Under a horizontal boom runs a carriage that has to be held wherever the operator leaves it. Its brake grips your part from above and below.

From the point midway between the two hanger blocks, along the boom:
- the brake's 20 mm pads travel from -415 to +485, their centre 7 in front of the boom's centre line
- the caliper is 40 long and made for a 12.7 thick track; released, each pad stands 1.5 off
- two hanger blocks, 32 long and 50.8 wide, are centred at ±541, each with two M6 screws coming up from below, ±11 across the boom

The brake holds 300 N along the boom. The part hangs free between the blocks in a damp hall. We build 40 machines a year.

Flat bar already has the shape that is needed: 50.8 × 12.7, sawn to 1126, with four 6.6 holes. The pads run on the stock faces, so nothing is milled.

The width matches the hanger blocks. It also holds the pads with room to spare, as they reach only 17 in front of the centre line and the bar reaches 25. Past the caliper's end positions, at least 20 stays free before the blocks.

What could go wrong is sag, because a bar that hangs lower rubs on the released pad. It weighs 5.7 kg, and over 1082 between the screws it sags 0.53 at most, against 1.5 of pad clearance. A bar half as thick would sag four times as far and rub.

The 300 N pulls lengthwise and is nothing for this section. It is 304, since paint would wear off under the pads and plain steel would rust.

The model, in CadQuery:

```python
"""Brake bar."""

import cadquery as cq

T13 = 12.7
CLEAR = {4: 4.5, 5: 5.5, 6: 6.6, 8: 9, 10: 11, 12: 13, 16: 18}  # ISO 273
TUBE = 50.8
HANGER_X = 541
HANGER_SCREW_Y = 11
BAR_L = 1126

result = (
    cq.Workplane("XY")
    .box(BAR_L, TUBE, T13)
    .faces(">Z")
    .workplane(origin=(0, 0, 0))
    .rarray(2 * HANGER_X, 2 * HANGER_SCREW_Y, 2, 2)
    .hole(CLEAR[6])
)
```
